An air cylinder swings each jaw of a bag gripper. This bracket holds the cylinder's rear end to the gripper's main beam.

- The beam is a steel tube with an upright flank, 60 high, whose corners are rounded by 6.
- The cylinder's pivot lies 115 out from the flank and 42 above the beam's top.
- The pivot is a 16 mm shoulder screw with an M12 thread. The middle of the cylinder's eye stands 14 from the bracket's face.
- The cylinder lies level and pushes the bracket away from the beam with 1.18 kN, every few seconds.
- The gripper hangs on an arm with little torque to spare, so weight counts.
- 80 a year.

The push acts well above the beam and beside the bracket, so the plate is bent both in its plane and sideways.

I take a 12 mm plate of S235, which gives the M12 thread one diameter of length, with room for a nut behind. The outline is laser-cut: an eye of 19 radius round the thread, then an arm that runs down and in to the beam. Its edge on the beam is 48 long, so the weld stays on the flat between the rounded corners.

At the inside of its bend the arm is 39 mm wide. There the push has a lever of 62 in the plane and 20 across it, and the two together give about 50 MPa. That leaves margin for a load that repeats all day. A hollow of 20 radius keeps the bend free of a notch, and material that carries nothing is cut away.

The part in CadQuery (millimetres):

```python
"""Jaw anchor. X runs across the beam and Y up; the beam's flank lies at X = -130 and its top at Y = -12. The cylinder's eye is on the side of the face Z = 12."""

import math
import cadquery as cq

GRIPPER_PLATE_T = 12
SPINE_Y, SPINE_W, SPINE_H = 110, 40, 60
JAW_ANCHOR = (-245, 30)
JAW_ANCHOR_SCREW = 12


def outline(*rounds):
    """A closed wire that runs anticlockwise round circles (x, y, radius), from a sharp first corner; a negative radius is a hollow corner, 0 a sharp one."""
    pairs = list(zip(rounds, rounds[1:] + rounds[:1]))
    normals = [math.atan2(b[1] - a[1], b[0] - a[0]) - math.acos((a[2] - b[2]) / math.dist(a[:2], b[:2])) for a, b in pairs]
    on = lambda c, normal: (c[0] + c[2] * math.cos(normal), c[1] + c[2] * math.sin(normal))
    path = cq.Workplane("XY").moveTo(*rounds[0][:2])
    for corner, first, second in zip(rounds[1:], normals, normals[1:]):
        path = path.lineTo(*on(corner, first))
        if corner[2]:
            turn = (second - first) % math.tau - math.tau * (corner[2] < 0)
            path = path.threePointArc(on(corner, first + turn / 2), on(corner, second))
    return path.close()


SPINE_TOP, SPINE_UNDER = -GRIPPER_PLATE_T, -GRIPPER_PLATE_T - SPINE_H
JAW_LEVER_T = 12


def make_jaw_anchor():
    flank = -SPINE_Y - SPINE_W / 2
    return (
        outline(
            (flank, SPINE_UNDER + 6, 0),
            (flank, SPINE_TOP - 6, 0),
            (flank - 55, SPINE_TOP + 14, -20),
            (*JAW_ANCHOR, 19),
            (flank - 75, SPINE_TOP - 20, 20),
        )
        .extrude(JAW_LEVER_T)
        .moveTo(*JAW_ANCHOR)
        .circle(JAW_ANCHOR_SCREW / 2)
        .cutThruAll()
    )


result = make_jaw_anchor()
```
